In a twin-needle spot welder this part joins a needle's clamp to its holder and sets how far apart the needles stand. Measure x outward from the plane midway between the needles and z up from the holder's lower edge. The holder's front face spans x 2 to 44 and z 0 to 22, with M4 threads at x 20.5 and 29.5, z 11. The clamp lies on the front, over about 11 x 18 mm at the inner end, and is drawn up by M3 screws at x 7, z 6 and 14. From there each needle must be able to shift 2.5 mm outward. The opposite needle has the other polarity. Weld pulses reach 5,000 A, 200 A rms, and the needle, whose tip stands at x 2.2, z -21 at the closest setting, pushes up with at most 128 N, when it lands alone on high work. 400 a year.

Current wants a short, wide path, and the adjustment wants a sliding joint. A flat plate between clamp and holder gives both. It is 43.5 x 22 mm and 6 mm thick, and the current only crosses the thickness: through about 185 mm² of brass that is some 2 microohms, or 10 mV at 5,000 A.

Two level slots, 4.5 mm wide, let the plate move 2.5 mm outward on the M4 screws. Even fully out, more than 800 mm² still lies on the holder. The slots run level, so the needle's upward 128 N doesn't push along them. But it acts 22.8 mm inward of the screws' middle and tries to turn the plate: with the screws 9 mm apart, the inner one must hold 64 + 128 x 22.8 / 9 = 388 N. Only friction does that, since the shanks' play of 0.25 mm each way would let the plate tilt 3 degrees and the tip swing up to 1.8 mm toward the other. Tightened to 2.5 Nm, an M4 screw clamps with about 3.1 kN, which at a friction of 0.15 holds 470 N. So the setting stays, provided that both screws get that torque.

The inner edge stops 0.5 mm from the middle plane, so the two plates stand 1 mm apart at the closest setting. The slots don't secure that gap: the screws' play lets each plate go 0.25 mm further in, which would leave 0.5 mm between the poles. At this setting, switch the welder off and hold a 1 mm plastic strip between the plates while the M4 screws are tightened; a steel feeler would bridge the poles. Six millimetres also gives the M3 clamp screws a thread of twice their diameter.

Copper would conduct better, but over 6 mm it gains little, and C360 mills and taps cleanly.

The part in FreeCAD (millimetres):

```python
"""Needle plate. Its slots set the tips from 4.4 to 9.4 apart."""

import FreeCAD as App
import Part
from FreeCAD import Vector

CLEAR = {3: 3.4, 4: 4.5, 5: 5.5, 6: 6.6, 8: 9}

HOLDER_OUT = 44
HOLDER_H = 22
TIP_T, TIP_IN, TIP_SCREW_X, TIP_SHIFT = 6, 0.5, (20.5, 29.5), 2.5
JAW_SCREW_X = 7
JAW_SCREW_Z = (14, 6)


def slot(x0, x1, z, d):
    """A slot through the plate, its end centres at x0 and x1."""
    r = d / 2
    y = -TIP_T / 2
    wire = Part.Wire([
        Part.LineSegment(Vector(x0, y, z - r), Vector(x1, y, z - r)).toShape(),
        Part.Arc(Vector(x1, y, z - r), Vector(x1 + r, y, z), Vector(x1, y, z + r)).toShape(),
        Part.LineSegment(Vector(x1, y, z + r), Vector(x0, y, z + r)).toShape(),
        Part.Arc(Vector(x0, y, z + r), Vector(x0 - r, y, z), Vector(x0, y, z - r)).toShape(),
    ])
    return Part.Face(wire).extrude(Vector(0, TIP_T, 0))


plate = Part.makeBox(HOLDER_OUT - TIP_IN, TIP_T, HOLDER_H, Vector(TIP_IN, -TIP_T / 2, 0))
slots = [slot(x - TIP_SHIFT, x, HOLDER_H / 2, CLEAR[4]) for x in TIP_SCREW_X]
jaw_holes = [Part.makeCylinder(3 / 2, TIP_T, Vector(JAW_SCREW_X, -TIP_T / 2, z), Vector(0, 1, 0))
             for z in JAW_SCREW_Z]

result = plate.cut(slots + jaw_holes)
Part.show(result)
```
